While a busway unit's switch is ON, an interlock lever hooks this part on the inside of the hinged cover and keeps it shut; a 150 N pull at the cover's edge, 306 mm from the hinge, becomes 150 x 306 / 107 = 430 N here. Taking depth from the cover's inner face, y from the line end and z from mid-width, the lever's barb is 3.04 mm thick at z 71 and at ON lies between depths 9.4 and 15.5 mm from y 196 on, while its root, at y 183 to 186, comes up to depth 3.3 mm; its tip waits at y 193.5 at OFF and moves to y 201 at ON. The cover has a 4.2 mm rivet hole at y 186, z 48 and a 9 x 4 mm screwdriver slot at y 186.5, z 71, which must stay open; 3,000 a year, dry rooms.

The barb moves along the cover and the pull acts square to it, so a leg standing off the cover with a window in it makes the latch. One bend in 2.28 mm S235 steel gives leg and foot.

The leg's face is at y 196, 2.5 mm clear of the barb at OFF. Its window is 8 mm wide for the 3 mm lever and runs from 8 to 18.5 mm deep, so the barb enters freely and the cover lifts about 3 mm at the leg, or 3 x 306 / 107 = 8.6 mm at its free edge, before it is held; its 15.5 mm rim still laps the box there.

The bar below the window is 6 mm deep and sees about 50 MPa at 430 N. The bend is worse off, as the pull peels the foot from the cover. With a weld right beside the bend the lever is 4.1 mm, or 430 x 4.1 / 15.6 = 113 MPa; a weld further back would raise it quickly. That joint is to be tested.

The foot is 16 x 42 mm, takes the rivet, and repeats the cover's slot so that a screwdriver reaches the barb.

CAD program (FreeCAD, mm):

```python
"""Keeper.

x is 0 at the cover's inner face and negative into the box, so depth is -x.
KEEPER_X and DEPTH count from the box's back.
"""

import math

import FreeCAD as App
import Part
from FreeCAD import Vector

MEDIUM = 2.28
BAR = 4.76
CLEAR = {4: 4.5, 5: 5.5}
DEPTH = 178.5
CRANK_Z = 71
KEEPER_Y = 196
KEEPER_X = 160
RELEASE_SLOT, KEEPER_RIVET = (186.5, CRANK_Z), (186, 48)


def bent_strip(end_x, start_y, width):
    """Strip bent from the foot on the cover to the keeper's leg; inside radius one thickness."""
    z = CRANK_Z - width / 2
    outer_y = KEEPER_Y + MEDIUM
    inside, outside = MEDIUM, 2 * MEDIUM
    cx, cy = -outside, outer_y - outside
    diagonal = math.sqrt(0.5)

    def arc(radius):
        return Part.Arc(
            Vector(cx + radius, cy, z),
            Vector(cx + radius * diagonal, cy + radius * diagonal, z),
            Vector(cx, cy + radius, z),
        ).toShape()

    profile = Part.Wire([
        Part.makeLine(Vector(0, start_y, z), Vector(0, cy, z)),
        arc(outside),
        Part.makeLine(Vector(cx, outer_y, z), Vector(end_x, outer_y, z)),
        Part.makeLine(Vector(end_x, outer_y, z), Vector(end_x, KEEPER_Y, z)),
        Part.makeLine(Vector(end_x, KEEPER_Y, z), Vector(cx, KEEPER_Y, z)),
        arc(inside),
        Part.makeLine(Vector(-MEDIUM, cy, z), Vector(-MEDIUM, start_y, z)),
        Part.makeLine(Vector(-MEDIUM, start_y, z), Vector(0, start_y, z)),
    ])
    return Part.Face(profile).extrude(Vector(0, 0, width))


def release_slot(length, width):
    y, z = RELEASE_SLOT
    r = width / 2
    half = length / 2 - r
    x = -BAR
    profile = Part.Wire([
        Part.makeLine(Vector(x, y - half, z - r), Vector(x, y + half, z - r)),
        Part.Arc(Vector(x, y + half, z - r), Vector(x, y + half + r, z), Vector(x, y + half, z + r)).toShape(),
        Part.makeLine(Vector(x, y + half, z + r), Vector(x, y - half, z + r)),
        Part.Arc(Vector(x, y - half, z + r), Vector(x, y - half - r, z), Vector(x, y - half, z - r)).toShape(),
    ])
    return Part.Face(profile).extrude(Vector(2 * BAR, 0, 0))


window, leg = KEEPER_X - DEPTH, KEEPER_Y + MEDIUM / 2

strip = bent_strip(window - 6, KEEPER_Y - 10, 18)

bottom = KEEPER_RIVET[1] - 7
plate = Part.makeBox(MEDIUM, 16, CRANK_Z + 12 - bottom, Vector(-MEDIUM, KEEPER_Y - 19, bottom))
corners = [e for e in plate.Edges if e.BoundBox.XLength > MEDIUM / 2 and abs(e.Length - MEDIUM) < 1e-6]
plate = plate.makeFillet(2, corners)

keeper = strip.fuse(plate).removeSplitter()

rivet_hole = Part.makeCylinder(CLEAR[4] / 2, 2 * BAR, Vector(-BAR, *KEEPER_RIVET), Vector(1, 0, 0))
opening = Part.makeBox(10.5, 2 * BAR, 8, Vector(window, leg - BAR, CRANK_Z - 4))
keeper = keeper.cut(release_slot(9, 4)).cut(rivet_hole).cut(opening)

result = keeper
Part.show(result)
```
